The eyepiece of a surveying telescope must screw in and out to suit each user's sight, ±5 dioptres at least, without letting rain in. Positions are from the telescope's tilting axis. The fixed tube has an M18 × 1 thread from 77 to 85 mm, then a smooth 18.35 mm bore to its end at 91 mm, and an M2 stop screw points inward at 84 mm. Design the moving barrel. It holds a lens group 12 mm in diameter and 17.5 mm long, of 8.3 mm focal length, from 81.5 to 99 mm. Outside the tube it carries a grip ring with a 20 mm bore. An O-ring, 16.5 × 1 mm, is to seal it and keep it where it is set. 3,000 a year.

Five dioptres at 8.3 mm focal length take 5 × 8.3²/1000 = 0.34 mm, or a third of a turn on a 1 mm pitch. A groove 4 mm wide round the M2 screw allows 1 mm each way, which is ample and stops the barrel from being unscrewed.

Brass runs well in an aluminium thread with a little grease, and turns cleanly in one piece. From the inside outward come 4 mm of thread, the stop groove at 14.4 mm diameter, and an O-ring groove at 16.6 mm. In the 18.35 mm bore that groove leaves 0.875 mm for the 1 mm cord, a light squeeze that seals and drags. The ring stays in the smooth bore at both ends of travel.

The lenses slide into a 12.05 mm bore against a lip with an 8 mm opening. They are glued in with an unbroken bead round their rim, which keeps them from sliding back and stops rain that enters by the opening. The wall is thinnest under the stop groove, at 1.2 mm. The outer end is 19.95 mm for the grip ring.

The model, in build123d:

```python
"""Eyepiece barrel."""

import math
from collections import namedtuple
from build123d import *

CUT = Mode.SUBTRACT
PITCH = {1.6: 0.35, 2: 0.4, 2.5: 0.45, 3: 0.5, 4: 0.7, 5: 0.8, 6: 1, 8: 1.25}
LEAD_IN = 0.3
Turned = namedtuple("Turned", "outer inner", defaults=[()])


def steps(z, *lands):
    """A turned outline from z on: each land is (diameter, to z), or (diameter, diameter, to z) for a cone."""
    points = []
    for *d, to in lands:
        points += [p for p in ((d[0], z), (d[-1], to)) if p not in points[-1:]]
        z = to
    return points


def rect(u0, u1, v0, v1, r=0):
    return [(u0, v0, r), (u1, v0, r), (u1, v1, r), (u0, v1, r)]


EYEPIECE_BARREL = Turned(steps(78, (18, 82), (14.4, 86), (18, 87.2), (16.6, 88.6), (18, 92.5), (19.95, 101)), steps(78, (12.05, 99), (8, 101)))


def point(axis, level, u, v):
    """u and v are y, z across x; x, z across y; x, y across z."""
    return Vector({"x": (level, u, v), "y": (u, level, v), "z": (u, v, level)}[axis])


def sketch(axis, level, corners):
    """The face inside a polygon with rounded corners."""
    spots, runs, edges = [point(axis, level, *c[:2]) for c in corners], [], []
    for k, (p, corner) in enumerate(zip(spots, corners)):
        radius = corner[2] if len(corner) > 2 else 0
        a, b = (spots[k - 1] - p).normalized(), (spots[(k + 1) % len(spots)] - p).normalized()
        half = math.acos(max(-1, a.dot(b))) / 2
        runs.append([p + a * (radius / math.tan(half)), p + (a + b).normalized() * (radius / math.sin(half) - radius), p + b * (radius / math.tan(half))] if radius else [p])
    for run, following in zip(runs, runs[1:] + runs[:1]):
        edges += [Edge.make_three_point_arc(*run)] if len(run) > 1 else []
        edges.append(Edge.make_line(run[-1], following[0]))
    return Face(Wire(edges))


def spun(corners, mode=Mode.ADD):
    """Revolves an outline of (radius, z, corner radius) about z."""
    revolve(sketch("y", 0, corners), Axis.Z, mode=mode)


def section(shape):
    """Half the section of a turned piece as (radius, z), with a lead-in on every square outside corner."""
    inner = list(shape.inner) or [(0, shape.outer[0][1]), (0, shape.outer[-1][1])]
    inner += [(0, inner[-1][1]), (0, shape.outer[-1][1])] if inner[-1][1] < shape.outer[-1][1] else []
    spots, corners = [Vector(d / 2, z) for d, z in list(shape.outer) + inner[::-1]], []
    for k, p in enumerate(spots):
        a, b = p - spots[k - 1], spots[(k + 1) % len(spots)] - p
        square = p.X > 0 and a.normalized().cross(b.normalized()).Z > 0.999 and min(a.length, b.length) > 2.1 * LEAD_IN
        corners += [p - a.normalized() * LEAD_IN, p + b.normalized() * LEAD_IN] if square else [p]
    return [(p.X, p.Y) for p in corners]


def pilot(cut):
    """Diameter and depth of the drill for a drilled, tapped or reamed hole."""
    if cut.kind == "tap":
        pitch = cut.more or PITCH[cut.d]
        return round(cut.d - pitch, 2), cut.depth + 2 * pitch
    return (round(cut.d - 0.2, 1) if cut.d < 13 else cut.d - 0.25, cut.depth + 0.6) if cut.kind == "ream" else (cut.d, cut.depth)


def machine(cuts):
    """Takes away what the cutters take."""
    cutters = {}
    for cut in cuts:
        mouth, outward = Plane(cut.at, z_dir=cut.way), Plane(cut.at, z_dir=-Vector(cut.way))
        r = cut.d / 2
        if cut.kind == "slot":
            run = Vector(cut.more) - Vector(cut.at)
            floor = Plane(cut.at, x_dir=run, z_dir=outward.z_dir)
            with BuildSketch(floor) as slot:
                SlotCenterPoint((run.length / 2, 0), (0, 0), cut.d)
            extrude(slot.sketch, cut.depth, dir=floor.z_dir, mode=CUT)
            continue
        if cut.kind in ("spot", "ring"):
            outline = rect((cut.more or 0) / 2, r, -cut.depth, 0)
        elif cut.kind == "sink":
            outline = rect((cut.more or 0) / 2, r, -0.5, cut.depth)
        elif cut.kind == "edge":
            outline = [(r - cut.more * (cut.depth + 0.2), -0.2), (r + cut.more * 0.2, -0.2), (r + cut.more * 0.2, cut.depth + 0.2)]
        elif cut.kind == "bore":
            outline = [(0, -0.2), (r + LEAD_IN + 0.2, -0.2), (r, LEAD_IN), (r, cut.depth), (0, cut.depth)]
        else:
            core, deep = pilot(cut)
            outline = [(0, -0.5)] + ([(cut.more / 2 + 0.5, -0.5), (r, cut.more / 2 - r)] if cut.kind == "drill" and cut.more else [(r, -0.5)]) + [(r, cut.depth)]
            outline += ([(core / 2, cut.depth), (core / 2, deep)] if core < cut.d else []) + [(0, deep + 0.3 * core)]
        cutters.setdefault(cut.kind, []).append(mouth.location * Solid.revolve(sketch("y", 0, outline), 360, Axis.Z))
    for alike in cutters.values():
        add(alike, mode=CUT)


shape = EYEPIECE_BARREL
cuts = ()

with BuildPart() as part:
    spun(section(shape))
    machine(cuts)

result = part.part
```
